Needed: 300 a year of a removable closure for the top of a cable box on a robot's turning column. A fitter opens it to reach the plugs inside.

From the centre of the opening, x to the rear:
- The opening is 96 mm along x and 92 mm across.
- M5 threads stand at x −38 and +46, y ±52.
- The machined seat ends 58 mm from the centre on all four sides; in front a raised step begins there.
- A foam gasket lies on the seat and is squeezed to 1 mm.

The part is in view on a white machine, gets dusty and is wiped wet. It carries no load beyond the gasket's push.

With a flat seat and no load, a plain sheet is enough. It is 2 mm DC01 steel, laser-cut, tumbled so that a fitter's hands meet no sharp edge, and painted white.

The outline is 114 × 116 mm with 4 mm corners. It covers the opening by 9 mm at the front and rear and 12 mm at the sides, and stays 1 mm short of the step in front. The four 5.5 mm holes give M5 screws 0.5 mm of play, enough for a laser-cut part on a machined box.

Either face may be up, but the four holes form a rectangle, so the lid also screws on back to front. It then sits 8 mm too far to the rear: it juts out 7 mm past the box there and covers the opening by only 1 mm in front, which does not seal. The edge that lies 19 mm from its holes must go to the front; the opposite edge lies 11 mm from its own.

The part in CadQuery (millimetres):

```python
"""Turret lid.

The origin lies on the column's turning axis, 150 mm in front of the opening's centre; x runs to the rear, and z up from the lid's underside.
"""

import cadquery as cq

CLEAR = {3: 3.4, 4: 4.5, 5: 5.5, 6: 6.6, 8: 9, 10: 11, 14: 15, 16: 18}


def grid(us, vs):
    return [(u, v) for u in us for v in vs]


SHEET = 2
REAR_BOX_X = 92
REAR_BOX_END = 208
REAR_BOX_W = 116
LID = (REAR_BOX_X + 1, REAR_BOX_END - 1, -REAR_BOX_W / 2, REAR_BOX_W / 2)
LID_SCREWS = grid((112, 196), (-52, 52))

u0, u1, v0, v1 = LID

result = (
    cq.Workplane("XY")
    .center((u0 + u1) / 2, (v0 + v1) / 2)
    .rect(u1 - u0, v1 - v0)
    .extrude(SHEET)
    .edges("|Z")
    .fillet(4)
    .cut(cq.Workplane("XY").pushPoints(LID_SCREWS).circle(CLEAR[5] / 2).extrude(SHEET))
)
```
